- Two ultrasonic sensors hang under the middle of a serving robot's tray. One looks level ahead; the other must look 40 degrees down, at seats and table edges. This part places them.
- Datum: the tray's underside, midway between two 3.4 mm screw holes at x = ±11 mm; y backward, z up.
- The tray is 1 mm stainless steel, and its screws come from above.
- Each sensor is 32 wide, 20 deep and 18 mm high, weighs 15 g, and has two transducers that stand out 8 mm in front. M3 threads: x = ±11 mm, in the middle of its top, and in its back 3 mm above its base.
- Both beams are 60 degrees wide, and neither sensor may stand in the other's.
- Sockets on the sensors' sides stay free.
- Keep within 45 mm below the tray, out of guests' sight.
- Steam and wiping; 150 a year.

Both sensors can share one strip of sheet with a single bend. The flat part lies between the tray and the level sensor, so the tray's two screws clamp all three, and the bracket needs no fixings of its own there. Behind that sensor the strip turns down into a 29 mm leg, whose slope sets the other sensor's 40 degrees. It screws to the leg's front by its back.

The bend is 30 mm behind the screws. That puts the lower sensor's transducers just behind the level one and below its base. The upper edge of its beam points 40 − 30 = 10 degrees down, so it passes underneath.

I use 3 mm aluminium 5052 with a 4 mm inner radius: it needs no coating against steam, and is far stiffer than 15 g asks. At 34 mm wide it is 1 mm wider than the sensors on each side and leaves their sockets open. It is laser-cut, bent and tumbled.

The part in build123d (millimetres):

```python
"""Sonar bracket. Clamped between the tray and the sensor that looks ahead; its leg holds the one that looks down.
Drawn in the robot's place, with the origin on the floor: the datum on the tray's underside lies at (0, -248, 1052)."""

from build123d import *

SIDES = (1, -1)  # left, right
DOWN = (0, 0, -1)
BACK = (0, 1, 0)
CLEAR = {3: 3.4, 4: 4.5, 5: 5.5, 6: 6.6, 8: 9}  # clearance hole of each metric screw


def pairs(*points):
    """Each point on the left, and its mirror image on the right."""
    return [(i * x, y) for x, y in points for i in SIDES]


TRAY_Z = 1052
SONAR = (32, 20, 18)
SENSOR_SCREW_X = 11
MIDDLE_SONAR_Y, SONAR_KNEE_Y, SONAR_DIP, SONAR_LEG = -248, -218, 40, 29
ALU_T, ALU_R = 3, 4  # sheet and inner bend radius of the aluminium brackets


def facing(at, way, x=None):
    """The place at a point whose z axis points that way."""
    return Plane(origin=at, x_dir=x, z_dir=way).location


def rod(at, way, d, length):
    return Solid.make_cylinder(d / 2, length, Plane(origin=at, z_dir=way))


def folded(points, t, r):
    """The edge of a sheet t thick whose middle follows the points, with bends of inner radius r."""
    points = [Vector(p) for p in points]
    ways = [(b - a).normalized() for a, b in zip(points, points[1:])]
    normals = [Vector(-w.Y, w.X) for w in ways]
    mitres = [normals[0], *((a + b) / (1 + a.dot(b)) for a, b in zip(normals, normals[1:])), normals[-1]]
    one, other = ([p + m * (s * t / 2) for p, m in zip(points, mitres)] for s in SIDES)
    face = Face(Wire.make_polygon(other + one[::-1]))
    for k in range(1, len(points) - 1):
        inner, outer = (one[k], other[k]) if ways[k - 1].cross(ways[k]).Z > 0 else (other[k], one[k])
        for corner, radius in ((inner, r), (outer, r + t)):
            face = face.fillet_2d(radius, [face.vertices().sort_by_distance(corner)[0]])
    return face


SONAR_KNEE = Location((0, SONAR_KNEE_Y, TRAY_Z - ALU_T / 2), (SONAR_DIP, 0, 0))
DIPPED_SONAR = SONAR_KNEE * Pos(0, -ALU_T / 2, 3 - SONAR_LEG)
SONAR_BRACKET_SCREWS = pairs((SENSOR_SCREW_X, MIDDLE_SONAR_Y))
SONAR_SCREWS = [DIPPED_SONAR * facing((i * SENSOR_SCREW_X, ALU_T, 3), BACK) for i in SIDES]

knee, tip = SONAR_KNEE.position, (SONAR_KNEE * Pos(0, 0, -SONAR_LEG)).position
with BuildPart() as bracket:
    with BuildSketch(Plane.YZ):
        add(folded([(MIDDLE_SONAR_Y - SONAR[1] / 2, knee.Z), (knee.Y, knee.Z), (tip.Y, tip.Z)], ALU_T, ALU_R))
    extrude(amount=SONAR[0] / 2 + 1, both=True)
    add([rod((x, y, TRAY_Z), DOWN, CLEAR[3], ALU_T) for x, y in SONAR_BRACKET_SCREWS], mode=Mode.SUBTRACT)
    add([place * rod((0, 0, 0), DOWN, CLEAR[3], ALU_T) for place in SONAR_SCREWS], mode=Mode.SUBTRACT)

result = bracket.part
```
